An exoskeleton's pelvis is docked on to a support arm behind it by letting it down from above. This part reaches from the pelvis to the arm. Take as datum the rear face of the pelvis's back plate, on its centreline. The plate is 8 mm thick, spans heights −24 to 38 mm, and takes countersunk M6 screws at 28, 7 and −14. The arm's nose has a slot 12.4 mm wide whose funnel opens to 26.4 mm at the top. A fixed 8 mm pin crosses it 189 mm behind the datum and 130 mm down, and a removable 8 mm lock pin 36 mm above that. The slot's floor lies 15 mm behind the pins. The hook must find its way in from 11 mm to either side. Loads are 250 N sideways, acting 147 mm ahead of the datum, and 900 N vertically. 20 a year, indoors.

A 12 mm plate fits the 12.4 mm slot and can be milled in one outline: a foot 62 mm high on the back plate, an arm sloping down to the rear, and a leg that drops into the nose.

Sideways load bends it the thin way. Near the leg the arm is about 57 mm high, and 250 N some 300 mm away gives 250 × 300 / 1370 mm³ = 55 MPa. 7075 leaves a wide margin.

An open slot 8.1 mm wide sits on the fixed pin and flares to 14 mm at its mouth, to catch the pin fore and aft. Both faces of the tip taper by 16° over 14 mm, down to 4 mm. In a funnel of 26.4 mm that allows (26.4 − 4) / 2 = 11 mm to either side. The leg ends 14 mm behind the pins, 1 mm clear of the slot's floor. The foot has three M6 threads 14 mm deep in its edge.

CAD program (build123d, mm):

```python
"""Dock hook. X rearward from the pelvis's back plate, Y up."""

from math import radians, tan
from build123d import *

PITCH = {3: 0.5, 4: 0.7, 5: 0.8, 6: 1.0, 8: 1.25, 10: 1.5, 12: 1.75}
CORE = {3: 2.5, 4: 3.3, 5: 4.2, 6: 5.0, 8: 6.8, 10: 8.5, 12: 10.2}
LINK_L = 105
PIVOT_Y = -246
DOCK_HOLE = 8.1
DOCK_PITCH = 36
DOCK_REACH = 32
HOOK_TIP = 14
HOOK_TAPER = 16
DOCK_AHEAD = 225
PELVIS_Y = -398
PELVIS_SPAN = (-24, 38)
PELVIS_D = 43
BACK_PLATE_T = 8
HOOK_T, HOOK_DROP, HOOK_W, HOOK_EDGE, HOOK_SCREW_Y = 12, 94, 42, 14, (28, 7, -14)
HOOK_Y = PELVIS_Y + PELVIS_D + BACK_PLATE_T
HOOK_REACH = PIVOT_Y - LINK_L - DOCK_REACH + DOCK_AHEAD - HOOK_Y
DOWN = (Align.CENTER, Align.CENTER, Align.MAX)
CUT = Mode.SUBTRACT


def place(origin, z=(0, 0, 1), x=None):
    return Plane(origin, x_dir=x, z_dir=z).location


def outline(*corners, on=Plane.XY):
    """A polygon; a third number rounds that corner."""
    with BuildSketch() as sketch:
        with BuildLine():
            Polyline(*[c[:2] for c in corners], close=True)
        make_face()
        for x, y, radius in (c for c in corners if len(c) > 2):
            fillet(sketch.vertices().sort_by_distance((x, y, 0))[0], radius)
    face = sketch.face()
    return on * (face if face.normal_at().Z > 0 else -face)


def drill(places, d, depth):
    with Locations(*places):
        Cylinder(d / 2, depth, align=DOWN, mode=CUT)


def tap(places, d, depth):
    """A blind thread, with the tap drill's lead under it."""
    drill(places, d, depth)
    drill(places, CORE[d], depth + 2 * PITCH[d])


def pocket(x, y, w, h, radius, floor, top):
    with BuildSketch() as shape:
        with Locations((x, y)):
            if 2 * radius < min(w, h):
                RectangleRounded(w, h, radius)
            else:
                SlotOverall(max(w, h), min(w, h), rotation=0 if w > h else 90)
    extrude(Plane.XY.offset(floor) * shape.sketch, top - floor, mode=CUT)


low, high = PELVIS_SPAN
rear, seat = HOOK_REACH + HOOK_EDGE, -HOOK_DROP - DOCK_PITCH
front, tip = rear - HOOK_W, seat - HOOK_TIP
mouth = [(DOCK_HOLE / 2, seat - 5), (DOCK_HOLE / 2 + 3, tip)]
with BuildPart() as hook:
    extrude(outline((0, low), (0, high), (25, high, 30), (rear, -50, 30), (rear, tip, 2), (front + 12, tip, 4), (front, -HOOK_DROP + 8, 20), (25, low, 20)), HOOK_T / 2, both=True)
    pocket(HOOK_REACH, tip, DOCK_HOLE, 2 * HOOK_TIP + DOCK_HOLE, DOCK_HOLE / 2, -HOOK_T, HOOK_T)
    extrude(outline(*[(HOOK_REACH + x, y) for x, y in mouth], *[(HOOK_REACH - x, y) for x, y in mouth[::-1]]), HOOK_T, both=True, mode=CUT)
    for s in (1, -1):
        wedge = outline((seat, s * HOOK_T / 2), (tip, s * HOOK_T / 2), (tip, s * (HOOK_T / 2 - HOOK_TIP * tan(radians(HOOK_TAPER)))), on=Plane.YZ)
        extrude(wedge, rear, mode=CUT)
    drill([Pos(HOOK_REACH, -HOOK_DROP, HOOK_T / 2)], DOCK_HOLE, HOOK_T)
    tap([place((0, y, 0), (-1, 0, 0)) for y in HOOK_SCREW_Y], 6, 14)

result = hook.part
```
